This is the structural core of a small position servo: it carries the gear train above and the motor and electronics below. Heights are from the servo's base, x from the output axis.

- Seams at 1.8 and 16.6 mm; outline 36 x 15 mm, x = -11 to 25
- Output bearing, 5 x 8 x 2 mm, held by its bore at x = 0, height 18.3
- Gear pins, 1.4 mm: x = 9.2, foot at 13.8; x = 16.2, foot at 19.3
- First gear at x = 9.2, underside at 16.8, with a 3.6 mm recess 0.4 deep; it needs centring before its pin goes in
- Motor at x = 16.2: can 12 x 10 x 12.5 mm, nose 4 x 1 mm; its 2.56 mm pinion, at 16.6 to 18.2, drives the first gear
- A gear with a 5.1 mm cavity, ceiling at 21.4, turns over that pinion
- Potentiometer at x = 0: 9.5 mm square, 4.2 high, neck 3 x 3 mm, with a 2 mm shaft that reaches up through the output bearing; clamped by two 1.6 x 4 mm screws with 5 mm flanges, at x = ±6.4
- Four 1.6 mm screws at x = -9.35 and 23.35, y = ±5.85
- The cover above must be located to the gear centres
- Circuit board below: x = -8.6 to 9.6, top at 2.8
- Lead exit at x = -11, on the lower seam: 5.2 x 3 mm
- Tooth forces up to 78 N; teeth as fine as module 0.2
- 30,000 a year

Everything hangs on one deck, 1.5 mm thick, so that a single piece places the motor, the gear pins and the output bearing. It is injection moulded in PA6-GF30. The seats for pins, motor nose and potentiometer neck are then reamed in one jig, because shrinkage would shift centres that module 0.2 teeth depend on.

The second pin has to stand directly over the motor pinion. A hood carries it: 4.7 mm across above a wider foot, with a window on the first gear's side so that the teeth can meet. The pin is pressed 1.9 mm into its top, and the other pin 3.3 mm into a boss whose tapered top centres the first gear.

The bearing is pressed on a 5.03 mm spigot, with a 2.6 mm hole for the potentiometer's shaft. Below the deck a cradle takes the motor by its flats. Two 1.6 mm pegs locate the cover; one is relieved along the case, so that the pair does not bind. The long screw holes are cored from both ends.

The part in FreeCAD (millimetres):

```python
"""Middle case."""

import math
import FreeCAD as App
import Part
from FreeCAD import Vector

PLAY = 0.1  # beside each moulded face
LEAD_IN = 0.3
PIN_PRESS = 0.015
RING_PRESS = 0.03
CRUSH = 0.04
CRUSH_R = 0.3
CASE_L, CASE_W, CORNER_R = 36, 15, 1
WALL = 1
DRAFT, BOSS_DRAFT = 0.5, 1
LEAD_END = -11
MID_X = LEAD_END + CASE_L / 2
LOW_SEAM = 1.8
DECK = 16.6
DECK_T = 1.5
DECK_UNDER = DECK - DECK_T
RIB = 0.9
LIP_T, LIP_H = 0.8, 0.6  # locating lips on the deck
LIP_SIDE_L, LIP_SIDE_PITCH = 3, 24
BOSS_WALL = 1.1
SCREW_INSET, SCREW_CLEAR, SCREW_PILOT = 1.65, 1.8, 1.35
SCREW_POST_R = 1.65
SCREW_WAIST = (LOW_SEAM + DECK) / 2
CORNERS = [(MID_X + i * (CASE_L / 2 - SCREW_INSET), k * (CASE_W / 2 - SCREW_INSET)) for i in (-1, 1) for k in (-1, 1)]
PEG_D, PEG_H, PEG_TO_SCREW = 1.6, 3, 2.65
PEGS = [(x, y - math.copysign(PEG_TO_SCREW, y)) for x, y in (CORNERS[0], CORNERS[-1])]
MOTOR_PINION, WHEEL_1 = (0.2, 10), (0.2, 60)  # module, count
PINION_3, OUTPUT_WHEEL = (0.4, 15), (0.4, 31)
MIDDLE_X = PINION_3[0] * (PINION_3[1] + OUTPUT_WHEEL[1]) / 2
MOTOR_X = MIDDLE_X + WHEEL_1[0] * (MOTOR_PINION[1] + WHEEL_1[1]) / 2
PIN_D, MIDDLE_PIN_L, FAR_PIN_L, PIN_TOP = 1.4, 14, 8.5, 27.8
PIN_SEAT_D = PIN_D - PIN_PRESS  # in the deck
PIN_BOSS_D, PILOT_DEPTH = 3.4, 0.4  # the boss of the middle pin enters gear 1 so far, and centres it for the pin
END_FLOAT = 0.1  # the gears on each pin have three of these in all
WHEEL_1_Z = DECK + 2 * END_FLOAT
WHEEL_2_Z = 18.2
HAT_H = 4.4
HAT_T = 1.2
PILOT_TOP = WHEEL_1_Z + PILOT_DEPTH - END_FLOAT
HOOD_TOP = WHEEL_2_Z + HAT_H - HAT_T - 2 * END_FLOAT
PIN_SEATS = (MIDDLE_X, PILOT_TOP, PIN_TOP - MIDDLE_PIN_L), (MOTOR_X, HOOD_TOP, PIN_TOP - FAR_PIN_L)  # x, mouth and floor in the middle case
HOOD_D, HOOD_BORE, HOOD_CEILING, HOOD_FOOT_D = 4.7, 3.1, 18.4, 6.4
HOOD_WINDOW, WINDOW_CORE_D = 0.6, 3.6  # the window begins so far from the motor's axis; its core passes inside the seat of the motor's nose
LOWER_BEARING = (5, 8, 2)
LOWER_BEARING_Z = 18.3
SPIGOT_SHOULDER_D = 5.8
SPIGOT_D = LOWER_BEARING[0] + RING_PRESS
MOTOR_D = 12
MOTOR_FLATS = 10
NOSE_D = 4
NOSE_H = 1
CRADLE_H, CRADLE_W, CRADLE_MOUTH = 6, 7.4, 0.8
POT_W, POT_H, POT_NECK_D, POT_NECK_H = 9.5, 4.2, 3, 3
POT_SHAFT_CLEAR = 2.6
NOSE_SEAT_L, POT_SEAT_L = NOSE_H + 2 * PLAY, POT_NECK_H + 2 * PLAY
POT_WALL_H = 3
POT_RIB_PITCH = 6.4
POT_SCREWS = (-6.4, 6.4)
POT_SCREW_L = 4
BOARD_TO = 9.6
BOARD_T = 0.8
BOARD_Z = 2
BOARD_TOP = BOARD_Z + BOARD_T
LEDGE_X, LEDGE_OUT = POT_W / 2 + PLAY + RIB / 2, 0.8
RELIEF_NOTCH = (5.2, 3)


def tan(degrees):
    return math.tan(math.radians(degrees))


def half_section(points):
    """A turned outline, given as (diameter, z)."""
    return Part.Face(Part.makePolygon([Vector(d / 2, 0, z) for d, z in points + points[:1]]))


def post(diameter, root, tip, x=0, y=0, draft=BOSS_DRAFT):
    """A drafted round boss or core pin, of this diameter at its root."""
    height = abs(tip - root)
    way = Vector(0, 0, 1 if tip > root else -1)
    return Part.makeCone(diameter / 2, diameter / 2 - height * tan(draft), height, Vector(x, y, root), way)


def rib(length, width, root, tip, x=0, y=0, draft=DRAFT):
    """A drafted rectangular rib, of this size at its root."""
    less = 2 * abs(tip - root) * tan(draft)
    wires = []
    for d, z in ((0, root), (less, tip)):
        a, b = (length - d) / 2, (width - d) / 2
        wires.append(Part.makePolygon([Vector(x + i * a, y + k * b, z) for i, k in ((-1, -1), (1, -1), (1, 1), (-1, 1), (-1, -1))]))
    return Part.makeLoft(wires, True, True)


def flatted(grown, root, tip, x=0, draft=0):
    """The section of the motor's can, grown on every side at root, and widening toward tip by draft."""
    wires = []
    for z, more in ((root, grown), (tip, grown + abs(tip - root) * tan(draft))):
        r, a = MOTOR_D / 2 + more, MOTOR_FLATS / 2 + more
        b = math.sqrt(r**2 - a**2)
        p1, p2, p3, p4 = [Vector(x + i * a, k * b, z) for i, k in ((1, -1), (1, 1), (-1, 1), (-1, -1))]
        wires.append(Part.Wire([
            Part.makeLine(p1, p2),
            Part.Arc(p2, Vector(x, r, z), p3).toShape(),
            Part.makeLine(p3, p4),
            Part.Arc(p4, Vector(x, -r, z), p1).toShape(),
        ]))
    return Part.makeLoft(wires, True, True)


def lead_in(diameter, z, way, x=0, y=0, size=LEAD_IN):
    """The chamfer at the mouth of a hole that runs from z along way."""
    return post(diameter + 2 * size, z, z + way * size, x, y, 45)


def rounded_rectangle(length, width, radius, x, y, z):
    corners = []
    for n, (i, k) in enumerate(((1, 1), (-1, 1), (-1, -1), (1, -1))):
        cx, cy = x + i * (length / 2 - radius), y + k * (width / 2 - radius)
        angles = [math.radians(90 * n + a) for a in (0, 45, 90)]
        corners.append([Vector(cx + radius * math.cos(a), cy + radius * math.sin(a), z) for a in angles])
    edges = []
    for corner, following in zip(corners, corners[1:] + corners[:1]):
        edges += [Part.Arc(*corner).toShape(), Part.makeLine(corner[-1], following[0])]
    return Part.Wire(edges)


def room(mouth, height):
    """The inside of the walls, less the four screw posts; it opens toward the base."""
    growth = height * tan(DRAFT)
    inside = rib(CASE_L - 2 * WALL, CASE_W - 2 * WALL, mouth, mouth + height, MID_X)
    posts = []
    for i in (-1, 1):
        for k in (-1, 1):
            wires = []
            for z, more in ((mouth + height, growth), (mouth, 0)):
                side = 2 * (SCREW_INSET + SCREW_POST_R + more)
                wires.append(rounded_rectangle(side, side, SCREW_POST_R + more, MID_X + i * CASE_L / 2, k * CASE_W / 2, z))
            posts.append(Part.makeLoft(wires, True, True))
    return inside.cut(posts)


def lips(root, tip, inset):
    """Short lips with lead-ins that enter the next part of the case, at its sides."""
    short_lips = []
    for i in (-1, 1):
        for k in (-1, 1):
            x, y = MID_X + i * LIP_SIDE_PITCH / 2, k * (CASE_W / 2 - inset - LIP_T / 2)
            foot = Part.makeBox(LIP_SIDE_L, LIP_T, tip - root - LEAD_IN, Vector(x - LIP_SIDE_L / 2, y - LIP_T / 2, root))
            short_lips.append(foot.fuse(rib(LIP_SIDE_L, LIP_T, tip - LEAD_IN, tip, x, y, 30)))
    return short_lips


def behind_window():
    """The space on the closed side of the hood's window."""
    return Part.makeBox(CASE_W, 2 * CASE_W, 2 * DECK, Vector(MOTOR_X - HOOD_WINDOW, -CASE_W, 0))


def middle_skin():
    """The outside of the middle case, with all that stands on its deck."""
    spigot_top = LOWER_BEARING_Z + LOWER_BEARING[2]
    less = (DECK - LOW_SEAM) * tan(DRAFT)
    skin = Part.makeLoft([rounded_rectangle(CASE_L - 2 * d, CASE_W - 2 * d, CORNER_R - d, MID_X, 0, z) for d, z in ((0, LOW_SEAM), (less, DECK))], True, True)
    parts = lips(DECK, DECK + LIP_H, WALL + PLAY)
    # Pegs: the one beside the output is round, and the far one is relieved along the case
    for (x, y), relief in zip(PEGS, (0, PLAY)):
        peg = Part.makeCylinder(PEG_D / 2, PEG_H - LEAD_IN, Vector(x, y, DECK))
        peg = peg.fuse(post(PEG_D, DECK + PEG_H - LEAD_IN, DECK + PEG_H, x, y, 45))
        if relief:
            peg = peg.common(rib(PEG_D - 2 * relief, 2 * PEG_D, DECK, DECK + PEG_H, x, y))
        parts.append(peg)
    # Spigot of the MR85 bearing, on its shoulder
    spigot = half_section([(0, DECK), (SPIGOT_SHOULDER_D, DECK), (SPIGOT_SHOULDER_D, LOWER_BEARING_Z), (SPIGOT_D, LOWER_BEARING_Z), (SPIGOT_D, spigot_top - LEAD_IN),
                           (SPIGOT_D - LEAD_IN, spigot_top), (0, spigot_top)])
    parts.append(spigot.revolve(Vector(0, 0, 0), Vector(0, 0, 1), 360))
    # Pilot of gear 1, and the hood that carries the far pin over the motor pinion
    parts.append(post(PIN_BOSS_D, DECK, PILOT_TOP, MIDDLE_X, draft=15))
    parts.append(post(PIN_BOSS_D, DECK, HOOD_TOP, MOTOR_X))
    hood = post(HOOD_D, DECK, HOOD_CEILING + WALL, MOTOR_X)
    hood = hood.fuse(post(HOOD_FOOT_D, DECK, DECK + WALL, MOTOR_X))
    parts.append(hood.common(behind_window()))
    return skin.multiFuse(parts).removeSplitter()


def make_middle_case():
    cradle_end = DECK_UNDER - CRADLE_H
    boss_end = DECK_UNDER - POT_H + PLAY  # short of the potentiometer's back, so that the screws' flanges clamp it

    # Room for motor, potentiometer and board
    inside = room(LOW_SEAM, DECK_UNDER - LOW_SEAM)
    # the cradle takes the motor by its flats
    cradle = rib(MOTOR_FLATS + 2 * (PLAY + BOSS_WALL), CRADLE_W, DECK_UNDER, cradle_end, MOTOR_X)
    cradle = cradle.cut(flatted(PLAY, DECK_UNDER, cradle_end, MOTOR_X, DRAFT))
    cradle = cradle.cut(flatted(PLAY, cradle_end + CRADLE_MOUTH, cradle_end, MOTOR_X, 25))
    inside = inside.cut(cradle)
    inside = inside.cut(post(PIN_BOSS_D, DECK_UNDER, PIN_TOP - MIDDLE_PIN_L - WALL, MIDDLE_X))
    # the potentiometer lies between two cross walls, each with a screw boss and two ribs that clock it
    walls = [rib(LEDGE_X, CASE_W, DECK_UNDER, DECK_UNDER - POT_WALL_H, i * (LEDGE_X + RIB) / 2) for i in (-1, 1)]
    bosses = [post(PIN_BOSS_D, DECK_UNDER, boss_end, x) for x in POT_SCREWS]
    pot = walls[0].multiFuse(walls[1:] + bosses)
    pot = pot.cut(rib(POT_W + 2 * PLAY, 2 * CASE_W, DECK_UNDER, boss_end, draft=-DRAFT))
    pot = pot.multiFuse([post(2 * CRUSH_R, DECK_UNDER, DECK_UNDER - POT_WALL_H, i * (POT_W / 2 - CRUSH + CRUSH_R), k * POT_RIB_PITCH / 2, 2) for i in (-1, 1) for k in (-1, 1)])
    inside = inside.cut(pot)
    for x, end in ((-LEDGE_X, BOARD_TOP), (LEDGE_X, BOARD_TOP), (BOARD_TO + 0.6, BOARD_Z)):  # the board's ledges and its end stops
        inside = inside.cut([rib(RIB + 0.1, 2 * (WALL + LEDGE_OUT), DECK_UNDER, end, x, k * CASE_W / 2) for k in (-1, 1)])
    middle = middle_skin().cut(inside)

    for x in POT_SCREWS:
        middle = middle.cut(Part.makeCylinder(SCREW_PILOT / 2, POT_SCREW_L + 0.6, Vector(x, 0, boss_end)))
    # Reamed seat of the motor's nose, closed all round; above it the inside of the hood, and its window toward wheel 1
    middle = middle.cut(Part.makeCylinder(NOSE_D / 2, NOSE_SEAT_L, Vector(MOTOR_X, 0, DECK_UNDER)))
    middle = middle.cut(lead_in(NOSE_D, DECK_UNDER, 1, MOTOR_X))
    middle = middle.cut(post(HOOD_BORE, DECK_UNDER, HOOD_CEILING, MOTOR_X, draft=DRAFT))
    window = post(WINDOW_CORE_D, DECK_UNDER, HOOD_CEILING, MOTOR_X, draft=DRAFT).cut(behind_window())
    middle = middle.cut(window)
    # Reamed seat of the potentiometer's neck, and the way for its shaft
    spigot_top = LOWER_BEARING_Z + LOWER_BEARING[2]
    middle = middle.cut(Part.makeCylinder(POT_NECK_D / 2, POT_SEAT_L, Vector(0, 0, DECK_UNDER)))
    middle = middle.cut(Part.makeCylinder(POT_SHAFT_CLEAR / 2, spigot_top - DECK_UNDER, Vector(0, 0, DECK_UNDER)))
    middle = middle.cut(lead_in(POT_NECK_D, DECK_UNDER, 1))
    # Reamed seats of the gear pins
    for x, mouth, floor in PIN_SEATS:
        middle = middle.cut(Part.makeCylinder(PIN_SEAT_D / 2, mouth - floor, Vector(x, 0, floor)))
        middle = middle.cut(lead_in(PIN_SEAT_D, mouth, -1, x))
    # Screw holes, cored from both ends
    middle = middle.cut([post(SCREW_CLEAR, SCREW_WAIST, z, x, y, -DRAFT * 0 - BOSS_DRAFT * 0 - DRAFT) for x, y in CORNERS for z in (LOW_SEAM, DECK)])
    # Notch for the strain relief
    width, height = RELIEF_NOTCH
    middle = middle.cut(Part.makeBox(3 * WALL, width, height, Vector(LEAD_END - 1.5 * WALL, -width / 2, LOW_SEAM)))
    return middle.removeSplitter()


result = make_middle_case()
Part.show(result)
```
